A tape-laying head of about 45 kg hangs on a robot. This plate is its root. Datum: the robot's tool axis on the adapter's face; y across, z up, forward is toward the work.

- Adapter ring, 190 outside and 118 inside: M8 threads at (±24, ±76).
- Guard ring behind the plate, bent from 16 mm rod at a mean radius of 195: M5 threads at (±23.8, ±193.5).
- A 12 mm upright plate butts against the front, centred at y = 44, with M6 threads in its edge at z = 5, 110 and 150.
- Side plates stand at y = ±75, with M6 screws at z = -70 and 25, 7.5 forward.
- A bumper sits under z = -232, with M6 screws at y = ±12, 7.5 forward.
- The roller pushes back with 750 N. The head's weight acts about 300 forward.
- 15 a year.

Screws enter this plate from the front, the back and three edges, and the edges set its thickness. In 15 mm of 6061 an M6 thread has 4.5 mm of metal on each side.

Load decides little. With the head held level, 45 x 9.81 x 0.3 = 132 N m acts on screw rows 152 mm apart, or about 440 N for each M8.

The outline goes only where a neighbour needs it. It is 150 mm wide between the side plates and narrows to 68 at the top and bottom, where it reaches the guard ring and the bumper. The top is the exception. It stays 150 wide up to z = 170, well above the side plates, and it ends at 232, though the ring stops at 203 and the upright plate at 212. The last 20 mm hold nothing and should come off, so that the plate ends at z = 212.

The upright plate is screwed on from behind before the two go onto the adapter together. Those three heads lie in counterbores 6.5 mm deep.

I mill it from plate, because the side edges are joint faces. The edge threads are cut in a jig, the outline gets a 0.5 mm chamfer, and the plate is anodised.

The model, in FreeCAD:

```python
"""Back plate. x is the brief's y (across), y is its z (up), and z runs forward from the adapter's face."""

import math
import FreeCAD as App
import Part
from FreeCAD import Vector

X, Y, Z = Vector(1, 0, 0), Vector(0, 1, 0), Vector(0, 0, 1)
PITCH = {5: 0.8, 6: 1, 8: 1.25}
CLEAR = {5: 5.5, 6: 6.6, 8: 9}
SINK = {5: 10, 6: 11, 8: 15}
EDGE_BREAK = 0.5  # the chamfer on cut edges that a hand meets


def polar(r, angle):
    return r * math.cos(math.radians(angle)), r * math.sin(math.radians(angle))


def grid(us, vs):
    return tuple((u, v) for u in us for v in vs)


def outline(points):
    """A face through corners (u, v, radius)."""
    arcs = []
    for i, (u, v, r) in enumerate(points):
        corner = Vector(u, v, 0)
        before = points[i - 1]
        after = points[(i + 1) % len(points)]
        a = (Vector(before[0], before[1], 0) - corner).normalize()
        b = (Vector(after[0], after[1], 0) - corner).normalize()
        half_angle = a.getAngle(b) / 2
        setback = r / math.tan(half_angle)
        middle = (a + b).normalize() * (r / math.sin(half_angle) - r)
        arcs.append((corner + a * setback, corner + middle, corner + b * setback))
    edges = []
    for i, arc in enumerate(arcs):
        edges.append(Part.Arc(*arc).toShape())
        edges.append(Part.LineSegment(arc[2], arcs[(i + 1) % len(arcs)][0]).toShape())
    return Part.Face(Part.Wire(edges))


def rods(spots, d, length, way):
    """Cylinders that start at the spots and run along way."""
    return [Part.makeCylinder(d / 2, length, Vector(*spot), way) for spot in spots]


def thread_depth(m, length, grip):
    return math.ceil(length - grip + 4 * PITCH[m])


PLATE_T, TOW_PLANE = 12, 38
BACK_T, SIDE_IN, SIDE_T = 15, 75, 10
BACK_SCREWS = grid((-24, 24), (-76, 76))  # M8
RING_R = 195
BACK_END = 232
RING_SCREWS = tuple(polar(RING_R, a) for a in (83, 97, 263, 277))  # M5
MODULE_SCREWS = tuple((TOW_PLANE + PLATE_T / 2, v) for v in (5, 110, 150))  # M6
MODULE_GRIP, MODULE_SUNK = 8.5, 7
SIDE_SCREWS = (-70, 25)  # M6 x 25, heights
BUMPER_SCREWS = (-12, 12)  # M6 x 25, across
BUMPER_GRIP = 8


def make_back_plate():
    half = [(34, -BACK_END, 4), (34, -170, 20), (SIDE_IN, -110, 20), (SIDE_IN, 170, 20), (34, BACK_END, 8)]
    plate = outline([*half, *[(-u, v, r) for u, v, r in half[::-1]]]).extrude(Z * BACK_T)

    # the outlines of the front and back faces
    rims = [e for e in plate.Edges if abs(e.Vertexes[0].Z - e.Vertexes[-1].Z) < 1e-6]
    plate = plate.makeChamfer(EDGE_BREAK, rims)

    # clearance holes through the plate
    holes = rods([(u, v, -1) for u, v in BACK_SCREWS], CLEAR[8], BACK_T + 2, Z)
    holes += rods([(u, v, -1) for u, v in RING_SCREWS], CLEAR[5], BACK_T + 2, Z)

    # the module's screws go in from the back, with sunk heads
    holes += rods([(u, v, -1) for u, v in MODULE_SCREWS], CLEAR[6], BACK_T + 2, Z)
    head_z = BACK_T - MODULE_GRIP
    holes += rods([(u, v, head_z) for u, v in MODULE_SCREWS], SINK[6], MODULE_SUNK, -Z)

    # tapped holes in the sides and the lower end
    for side in (-1, 1):
        spots = [(side * SIDE_IN, v, BACK_T / 2) for v in SIDE_SCREWS]
        holes += rods(spots, 6, thread_depth(6, 25, SIDE_T), X * -side)
    spots = [(u, -BACK_END, BACK_T / 2) for u in BUMPER_SCREWS]
    holes += rods(spots, 6, thread_depth(6, 25, BUMPER_GRIP), Y)

    return plate.cut(holes).removeSplitter()


result = make_back_plate()
Part.show(result)
```
